Needed: 200,000 a year of the body-side half shell for a toy robot's left forearm. It closes against an outer half on a flat joint. Positions are from the elbow axis.

- Elbow: a 7 mm axle carrying a 7 x 1 mm O-ring, between 12.6 mm round cheeks, 9.8 mm apart.
- Wrist: the hand's 6 mm peg points up the forearm, on a line 3 mm behind the elbow. It carries a 6 x 1 mm O-ring and ends in a 9 mm flange, 1.3 mm thick, whose lower face is 31.7 mm down. On the flange stands a lug 1.6 mm high that fills 120° and, with the hand midway in its turn, points at the outer half.
- The hand turns 90° each way and must then stop against 0.34 N m.
- The outer half has a 4.5 mm screw boss, 4.5 mm back and 25 mm down, that stands 1 mm over the joint, and a 2.7 mm hole 7.5 mm back and 12 mm down.
- Screws enter from this side.

The wrist's stop is the part that can break, so I start there. A lug of 120° and a travel of 180° leave 60° for a fixed wedge, and I mould that into the shell just above the flange. At 0.34 N m the lug presses on it with about 26 MPa, which ABS bears.

The shell is ABS with a 1.5 mm wall. The core forms both bearings, so no slide is needed: at the wrist half of a 6.2 mm bore, with a wider seat for the O-ring, lies along the joint, and at the elbow a 7.3 mm bore runs straight through half the thickness of a 12.6 mm lug. Closing the halves traps the hand.

A 7 mm sleeve receives the outer half's boss and the screw. One screw would let the halves twist, so a 2.5 mm peg reaches 1.9 mm over the joint into the hole. Standing alone it would be slender, and a web ties it to the wall.

The model, in CadQuery:

```python
"""Forearm inner left."""

import math
import cadquery as cq

WALL = 1.5
SEAM = 0.1  # each rim stands back so far; the halves bear on their bosses
DRAFT = math.tan(math.radians(1.5))
RIB_DRAFT = math.tan(math.radians(0.7))
CORE_POINT = 0.2  # the cone on the core of a half hole, for its diameter
RIB = 1.1
PLAY = 0.1  # a side, where mouldings run or slip
SMOOTH = math.inf  # a corner that is blended away altogether

WRIST = (3, -35)  # from the elbow
SCREW_HOLE = 2.4
WELL = 4.8
BOSS, SLEEVE, SPIGOT, SCREW_SEAT = 4.5, 7, 1, 2.5  # a boss enters the sleeve across the seam; the head sits so far from the seam
PEG = 2.5
STOP_HALF = 30  # half the angle of the wedge that stops the wrist
SQUEEZE = 0.85  # of the cord of a friction ring
# place from the elbow, front, back, height, edge
FOREARM = [
    (-34.6, -4, 10.5, 6.9, 2.5),
    (-33.5, -4.8, 11.3, 7.3, 2.6),
    (-26, -6.8, 13, 7.5, 3),
    (-21.5, -7.8, 14, 10, 3.5),
    (-12, -8.8, 14.6, 11.4, 4),
    (-6.5, -4.5, 14, 11, 3),
    (-1.2, 2, 12.5, 10, 2.5),
]
ELBOW_D = 12.6
ELBOW_LUG = 4.7
SMALL_CORD = 1
FOREARM_SCREW = (4.5, -25)
FOREARM_PEG = (7.5, -12)
WRIST_D = 6
WRIST_RIM = 1.3
WRIST_LUG = 1.6
WRIST_PAD = WRIST[1] + 3.2


def spans(points, rounds):
    """A polyline as straights and blends, each by its control points."""
    last, rounds = len(points) - 1, [0, *rounds, 0]

    def touch(k, other):
        way = points[other] - points[k]
        return points[k] + way * (0.5 if rounds[k] == SMOOTH else min(rounds[k] / way.Length, 0.3))

    out = []
    for k in range(last):
        if rounds[k]:
            out.append([touch(k, k - 1), points[k], touch(k, k + 1)])
        out.append([touch(k, k + 1), touch(k + 1, k)])
    return out


def shrunk(cage, wall):
    """The cage with every facet and both ends moved in by wall."""
    rows, columns = len(cage), len(cage[0])
    facets = {
        (i, j): (cage[i + 1][j + 1] - cage[i][j]).cross(cage[i + 1][j] - cage[i][j + 1])
        for i in range(rows - 1)
        for j in range(columns - 1)
    }
    outward = math.copysign(1, sum(n.z for n in facets.values()))
    ends = {}
    for i, inside in ((0, 1), (rows - 1, rows - 2)):
        n = (cage[i][-1] - cage[i][0]).cross(cage[i][columns // 2] - cage[i][0]).normalized()
        ends[i] = n if n.dot(sum(cage[i], cq.Vector()) - sum(cage[inside], cq.Vector())) > 0 else n * -1

    def moved(i, j):
        around = ((i - 1, j - 1), (i - 1, j), (i, j - 1), (i, j))
        planes = [(facets[k].normalized() * outward, -wall, 1) for k in around if k in facets]
        if j in (0, columns - 1):
            planes.append((cq.Vector(0, 0, 1), 0, 1e6))
        if i in ends:
            planes.append((ends[i], -wall, 1e6))
        a, b, c = (
            sum((n * (n.dot(e) * weight) for n, _, weight in planes), e * 0.03)
            for e in (cq.Vector(1, 0, 0), cq.Vector(0, 1, 0), cq.Vector(0, 0, 1))
        )
        want = sum((n * (d * weight) for n, d, weight in planes), cq.Vector())
        step = cq.Vector(want.dot(b.cross(c)), want.dot(c.cross(a)), want.dot(a.cross(b)))
        point = cage[i][j] + step * (1 / a.dot(b.cross(c)))
        if i in ends:
            point = point - ends[i] * (ends[i].dot(point - cage[i][0]) + wall)
        return point

    return [[moved(i, j) for j in range(columns)] for i in range(rows)]


def blend_point(line, t):
    """A point of the blend over three control points."""
    a, b, c = line
    return a * (1 - t) ** 2 + b * (2 * t * (1 - t)) + c * t ** 2


def patch(net):
    """The surface over a net of two or three control points each way."""
    if len(net[0]) == 2:
        net = list(zip(*net))
    if len(net) == 2:
        return cq.Face.makeRuledSurface(*(cq.Edge.makeBezier(list(line)) for line in net))
    sides = [net[0], [line[-1] for line in net], net[-1], [line[0] for line in net]]
    border = cq.Wire.assembleEdges([cq.Edge.makeBezier(list(line)) for line in sides])
    steps = (0.25, 0.5, 0.75)
    inner = [blend_point([blend_point(line, u) for line in net], v) for u in steps for v in steps]
    return cq.Face.makeNSidedSurface([border], inner)


def skin(sections, corners, bends, wall=0.0, past=2.0):
    """A half body through sections (place, [(across, height), ...]) that run from rim to rim. Corners of the sections and bends between them
    are blended over the lengths given. Flanks and ends get their draft; the body reaches past the seam, and with wall it is the room inside."""
    cage = []
    for i, (place, points) in enumerate(sections):
        middle, lean = (points[0][0] + points[-1][0]) / 2, DRAFT * ((i == 0) - (i == len(sections) - 1))
        cage.append([cq.Vector(a - DRAFT * h * max(-1, min(1, (a - middle) / 2)), place + lean * h, h) for a, h in points])
    cage = shrunk(cage, wall) if wall else cage
    for row in cage:
        for rim, near in ((0, 1), (-1, -2)):
            row[rim] = row[rim] + (row[rim] - row[near]) * ((past + row[rim].z) / (row[near].z - row[rim].z))
    across = [spans(row, corners) for row in cage]
    nets = [list(zip(*(spans(line, bends) for line in zip(*strip)))) for strip in zip(*across)]
    faces = [patch(net) for strip in nets for net in strip]
    caps, closers = [], []
    for k in (0, -1):
        closers.append(cq.Edge.makeLine(nets[0][k][0][k], nets[-1][k][-1][k]))
        caps.append([cq.Edge.makeBezier([line[k] for line in strip[k]]) for strip in nets] + closers[-1:])
    caps.append([cq.Edge.makeBezier(net[k]) for k in (0, -1) for net in nets[k]] + closers)
    faces += [cq.Face.makeFromWires(cq.Wire.assembleEdges(edges)) for edges in caps]
    return cq.Workplane(obj=cq.Solid.makeSolid(cq.Shell.makeShell(faces)).fix())


def boxy(low, high, height, edge, lean):
    """A section with two flanks that lean in and chamfers."""
    return [
        (low, 0),
        (low + lean, height - edge),
        (low + edge, height),
        ((low + high) / 2, height),
        (high - edge, height),
        (high - lean, height - edge),
        (high, 0),
    ]


def ring(x0, x1, y0, y1, z, by=0.0):
    """An oblong at z with its sides moved out."""
    x0, x1, y0, y1 = x0 - by, x1 + by, y0 - by, y1 + by
    return cq.Wire.makePolygon([cq.Vector(x0, y0, z), cq.Vector(x1, y0, z), cq.Vector(x1, y1, z), cq.Vector(x0, y1, z)], close=True)


def lathed(profile, at=(0, 0, 0), axis=(0, 0, 1), out=(0.6, 0.8, 0)):
    """A profile (radius, place) revolved about an axis."""
    plane = cq.Plane(at, out, cq.Vector(out).cross(cq.Vector(axis)))
    return cq.Workplane(plane).polyline(profile).close().revolve(360, (0, 0, 0), (0, 1, 0))


def post(at, d, z0, z1, draft=RIB_DRAFT):
    """A round post or hole, d across at z0 and narrowing toward z1."""
    return lathed([(0, z0), (d / 2, z0), (d / 2 - draft * (z1 - z0), z1), (0, z1)], (*at, 0))


REACH = 40  # bosses and ribs run on until they meet the wall


def boss(at, start=-SPIGOT, d=BOSS):
    return post(at, d, start, REACH, -RIB_DRAFT)


def sleeve(at):
    return boss(at, SEAM, SLEEVE)


def rib(x0, x1, y0, y1, start=SEAM):
    wires = [ring(x0, x1, y0, y1, start), ring(x0, x1, y0, y1, REACH, RIB_DRAFT * (REACH - start))]
    return cq.Workplane(obj=cq.Solid.makeLoft(wires, True))


COVE = [(-0.1, 0.9), (0.2, 0.2), (0.9, -0.1)]  # a fillet's section, from inside the rib to inside the wall: out from the flank, in from the wall
COVE_REACH = COVE[-1][0] - 0.05


def cove(room, flank):
    """The space inside the fillet between a rib's flank (a plane, its Y away from the seam) and the wall of a room."""
    wires = []
    for out, inset in COVE:
        plane = cq.Plane(flank.origin + flank.zDir * out, flank.xDir, flank.zDir)
        section = room.val().intersect(cq.Face.makePlane(200, 200, plane.origin, plane.zDir))
        wall = cq.Wire.assembleEdges([e for e in section.Edges() if plane.toLocalCoords(e.positionAt(0.5)).y > -1.9])
        points = [plane.toLocalCoords(p) for p in wall.positions([k / 60 for k in range(61)])]
        points = points if points[0].x < points[-1].x else points[::-1]
        middle, half, high = (points[0].x + points[-1].x) / 2, (points[-1].x - points[0].x) / 2, max(p.y for p in points)
        points = [plane.toWorldCoords((middle + (p.x - middle) * (1 - inset / half), p.y * (1 - inset / high))) for p in points]
        spline = cq.Edge.makeSpline(points, parameters=[float(k) for k in range(61)])
        wires.append(cq.Wire.assembleEdges([spline, cq.Edge.makeLine(points[-1], points[0])]))
    return cq.Solid.makeLoft(wires)


def cross_rib(room, y, start, span=(-REACH, REACH), thick=RIB):
    """A rib across a room, from y to y + thick, with a fillet on both flanks."""
    fillets = rib(*span, y - COVE_REACH, y + thick + COVE_REACH, start)
    for at, way in ((y, -1), (y + thick, 1)):
        flank = cq.Plane((0, at - way * RIB_DRAFT * start, 0), (-way, 0, 0), (0, way, -RIB_DRAFT))
        fillets = fillets.cut(cq.Workplane(obj=cove(room, flank)))
    return fillets.union(rib(*span, y, y + thick, start))


def well(at):
    """Through a sleeve: the socket for the boss with its lead-in, the screw's hole, and the way in for its head."""
    socket = BOSS / 2 + PLAY
    profile = [
        (0, -0.5),
        (socket + 0.3, -0.5),
        (socket + 0.3, SEAM),
        (socket, SEAM + 0.3),
        (socket, SPIGOT),
        (SCREW_HOLE / 2, SPIGOT),
        (SCREW_HOLE / 2, SCREW_SEAT),
        (WELL / 2, SCREW_SEAT),
        (WELL / 2 + RIB_DRAFT * REACH, REACH),
        (0, REACH),
    ]
    return lathed(profile, (*at, 0))


def forearm_form(wall=0.0):
    rows = [row for k, row in enumerate(FOREARM) if k != 1 or wall <= 0]
    sections = [(y, boxy(front, back, height, edge, 0.2)) for y, front, back, height, edge in rows]
    return skin(sections, [0.8, 0.8, SMOOTH, 0.8, 0.8], [0.4, 2, 2, 1, 1][7 - len(rows):], wall)


def cheek_gap(grow=0.0):
    return post((0, 0), ELBOW_D + 0.6 + 2 * grow, ELBOW_LUG - 5 * grow, 14, -RIB_DRAFT)


def wrist_notch():
    """The wrist's bearing in the seam: the seat of the friction ring and then the bore through the wall. Outside, its core ends in a cone."""
    seat, bore, land, reach = WRIST_D / 2 + SMALL_CORD * SQUEEZE, WRIST_D / 2 + PLAY, SMALL_CORD + 0.2, 4
    profile = [(0, -0.5), (seat, -0.5), (seat, land), (bore, land), (bore, reach), (0, reach + CORE_POINT * WRIST_D)]
    return lathed(profile, (WRIST[0], WRIST_PAD, 0), (0, -1, 0), (0.8, 0, -0.6))


def wrist_stop():
    """A stop rib for the wrist's lug, whose flanks point at an axis in the seam."""
    foot = WRIST_PAD + WRIST_RIM + 3 * PLAY
    wires = []
    for depth in (1, 10):
        half, draft = depth * math.tan(math.radians(STOP_HALF)), RIB_DRAFT * depth
        wires.append(ring(WRIST[0] - half, WRIST[0] + half, foot - draft, foot + WRIST_LUG + 0.3 + draft, depth))
    return cq.Workplane(obj=cq.Solid.makeLoft(wires, True))


def make_forearm_inner_left():
    """The half is built upward from the seam, then turned over by a mirror."""
    room = forearm_form(WALL)
    pad = rib(-3.5, 9.5, WRIST_PAD - 2, WRIST_PAD - 0.1)  # the wrist's bearing
    web = cross_rib(room, FOREARM_PEG[1] - RIB / 2, 0.3, (FOREARM_PEG[0], REACH))  # ties the peg to the wall

    # what is taken from the half body: all across the seam, and its room less the bosses and ribs in it
    hollow = (
        cq.Workplane("XY", origin=(0, 0, SEAM - 100))
        .box(400, 400, 100, centered=(True, True, False))
        .union(room.cut(cheek_gap(WALL)))
        .cut(pad)
        .cut(wrist_stop())
        .cut(web)
        .cut(sleeve(FOREARM_SCREW))
        .cut(boss(FOREARM_PEG, -1.9, PEG))
    )

    seat = SLEEVE / 2 + SMALL_CORD * SQUEEZE  # of the elbow's friction ring
    bore = SLEEVE / 2 + 0.15
    elbow = lathed([(0, -1), (seat, -1), (seat, 0.65), (bore, 0.65), (bore, 6), (0, 6)])

    return (
        forearm_form()
        .cut(cheek_gap())
        .union(post((0, 0), ELBOW_D, -1.5, ELBOW_LUG - 0.05))
        .cut(hollow)
        .cut(elbow)
        .cut(wrist_notch())
        .cut(well(FOREARM_SCREW))
        .mirror("XY")
    )


result = make_forearm_inner_left()
```
